This is the hollow shaft under the turning table of a welding positioner. Pipe of 88.9 mm must pass through it with room to spare. Heights are from the tilt axis.

- It turns in two taper roller bearings 32924 (120 × 165 × 29), back to back. With their 0.5 mm sealing rings, the stack reaches from −38.5 to 26.5. A ring nut M120 × 2, 10 mm thick, preloads it from below.
- On top sits the table's gear, with its underside at 50, a 130 mm centring recess 6 mm deep, and six M8 screws on a 156 mm circle.
- A copper brush, 19 mm high, presses on the shaft's outside at height 39 and radius 92 and takes off 300 A of welding current.

Load: 300 kg level, or 350 N·m of overturning when upright; torque 228 N·m. 150 a year.

The bearings allow 120 mm outside, and I take the bore to 105 mm, 16 mm more than the pipe. The 7.5 mm wall sees about 5 MPa from 350 N·m, so strength isn't the limit.

One flange does two jobs. At 184 mm across it carries the gear, and its rim is the brush's track. It runs from 28 to 50 mm, so the brush has at least 1 mm to spare above and below. The rim and the clamped face stay bare for the current. A 130 mm pilot, 5 mm high, centres the gear, and six M8 threads go right through the flange.

Under the flange a 140 mm shoulder backs the upper bearing at 26.5. The seats are 120.03 mm, a press fit. The thread ends in a relief groove inside the lower bearing's bore, so the nut can tighten fully.

The part is turned from C45, which wears well under the brush.

The part in build123d (millimetres):

```python
"""Spindle."""

import math
from build123d import *

def sin(degrees):
    return math.sin(math.radians(degrees))


def cos(degrees):
    return math.cos(math.radians(degrees))


def polar(radius, degrees):
    return radius * cos(degrees), radius * sin(degrees)


ROOT_R = 0.5
TAPER_BORE = 120
TAPER_T = 29
CONE_SEAT = TAPER_BORE + 0.03
SHOULDER_TOP = -3
NILOS_T = 0.5
SPINDLE_BORE, ABUTMENT_D, FLANGE_D, FLANGE_LOW, FLANGE_TOP, PILOT_D, PILOT_H = 105, 140, 184, 28, 50, 130, 5
SPINDLE_SHOULDER = SHOULDER_TOP + TAPER_T + NILOS_T
SPINDLE_END = -49
SPINDLE_RELIEF = -37
SPINDLE_RELIEF_W = 4
SPINDLE_RELIEF_D = 117
GEAR_SCREW_R, GEAR_SCREW_ANGLE = 78, 44


def rounded(corners):
    """A polygon from (x, y) or (x, y, radius) corners."""
    with BuildSketch(mode=Mode.PRIVATE) as outline:
        add(Face(Wire.make_polygon([c[:2] for c in corners])))
        for x, y, radius in (c for c in corners if len(c) == 3):
            fillet(outline.vertices().sort_by_distance((x, y, 0))[0], radius)
    face = outline.sketch.face()
    return face if face.normal_at().Z > 0 else -face


def turned(profile):
    """The solid that (radius, z) corners sweep about z."""
    return Solid.revolve(Plane.XZ * rounded(profile), 360, Axis.Z)


GEAR_SCREWS = [polar(GEAR_SCREW_R, GEAR_SCREW_ANGLE + 60 * k) for k in range(6)]
PILOT_FIT = PILOT_D - 0.05

r, bore, pilot, top, flange = TAPER_BORE / 2, SPINDLE_BORE / 2, PILOT_FIT / 2, FLANGE_TOP + PILOT_H, FLANGE_D / 2
relief, seat_from = SPINDLE_RELIEF_D / 2, SPINDLE_RELIEF + SPINDLE_RELIEF_W
with BuildPart() as spindle:  # the brush runs on the flange's rim
    add(turned([(bore, SPINDLE_END), (r - 1.5, SPINDLE_END), (r, SPINDLE_END + 1.5), (r, SPINDLE_RELIEF), (relief, SPINDLE_RELIEF), (relief, seat_from), (CONE_SEAT / 2 - 0.5, seat_from),
                (CONE_SEAT / 2, seat_from + 0.5), (CONE_SEAT / 2, SPINDLE_SHOULDER, ROOT_R), (ABUTMENT_D / 2, SPINDLE_SHOULDER), (ABUTMENT_D / 2, FLANGE_LOW), (flange, FLANGE_LOW), (flange, FLANGE_TOP - 0.5), (flange - 0.5, FLANGE_TOP),
                (pilot, FLANGE_TOP), (pilot, top - 1), (pilot - 1, top), (bore + 1, top), (bore, top - 1)]))
    with Locations(*GEAR_SCREWS):
        Hole(4)

result = spindle.part
```
